Inside a prosthetic knee a coil spring drives a strut by way of a sliding piece, which this brief asks for. It runs in a 13 mm acetal bore with up to 14 mm of stroke at every step, without grease; taking the strut's 4 mm cross pin (12 mm long) as datum, the spring's upper end bears 8 mm below it, and the spring is 12.5 mm outside and 8.9 mm inside. The strut is 4.2 mm thick, has a round eye of 7.4 mm and rocks slightly on the pin, the spring pushes with up to about 155 N, and the yearly number is 600.

The strut rocks, so it pushes the piece sideways as well, and guide length matters. I give it a body 13 mm long, from 8 mm below the pin to 5 mm above, and 12.85 mm across in the 13 mm bore.

Acetal slides without grease and is light. Against an acetal bore it wears faster than against metal, so its life needs a test.

It is turned from rod. A spigot below, 8.2 mm across and 3 mm long, centres the spring. The slot for the strut is 4.5 mm wide and ends 4.2 mm below the pin, 0.5 mm clear of the eye. The cross hole is drilled 3.9 mm, so the 4 mm pin is held by the press fit. At 12 mm long the pin stays inside the diameter and cannot score the bore.

The part in build123d (millimetres):

```python
"""Plunger."""

import math
from build123d import *

LEAD = 0.4
PIN = (4, 12)
LUG_SLOT = 4.5
CENTRAL_EYE_R = 3.7
PLUNGER_D, PLUNGER_UP, PLUNGER_DOWN, PLUNGER_SPIGOT, PLUNGER_SPIGOT_L = 12.85, 5, 8, 8.2, 3
PLUNGER_FLOOR = -CENTRAL_EYE_R - 0.5
PLUNGER_HOLE = PIN[0] - 0.1
UP = (Align.CENTER, Align.CENTER, Align.MIN)


def turned(*points):
    """Solid of revolution about z through (diameter, z)."""
    return Solid.revolve(Face(Wire.make_polygon([(d / 2, 0, z) for d, z in points])), 360, Axis.Z)


def hole(at, along, *steps, lead=LEAD, point=0):
    """Room of a stepped hole: (diameter, depth) from the mouth inward, with a lead-in and a drill's point of that angle."""
    points, depth = [(0, 0), (steps[0][0] + 2 * lead, 0)], lead
    for d, to in steps:
        points += [(d, depth), (d, to)]
        depth = to
    points.append((0, depth + (steps[-1][0] / 2 / math.tan(math.radians(point / 2)) if point else 0)))
    return Plane(at, z_dir=along).location * turned(*dict.fromkeys(points))


d, foot = PLUNGER_D, -PLUNGER_DOWN - PLUNGER_SPIGOT_L
with BuildPart() as plunger:
    add(turned((0, foot), (PLUNGER_SPIGOT - 1, foot), (PLUNGER_SPIGOT, foot + 0.5), (PLUNGER_SPIGOT, -PLUNGER_DOWN), (d - 0.6, -PLUNGER_DOWN), (d, 0.3 - PLUNGER_DOWN),
               (d, PLUNGER_UP - 0.5), (d - 1, PLUNGER_UP), (0, PLUNGER_UP)))
    with Locations((0, 0, PLUNGER_FLOOR)):
        Box(LUG_SLOT, 2 * d, 20, align=UP, mode=Mode.SUBTRACT)
    add(hole((d, 0, 0), (-1, 0, 0), (PLUNGER_HOLE, 2 * d), lead=0), mode=Mode.SUBTRACT)

result = plunger.part
```
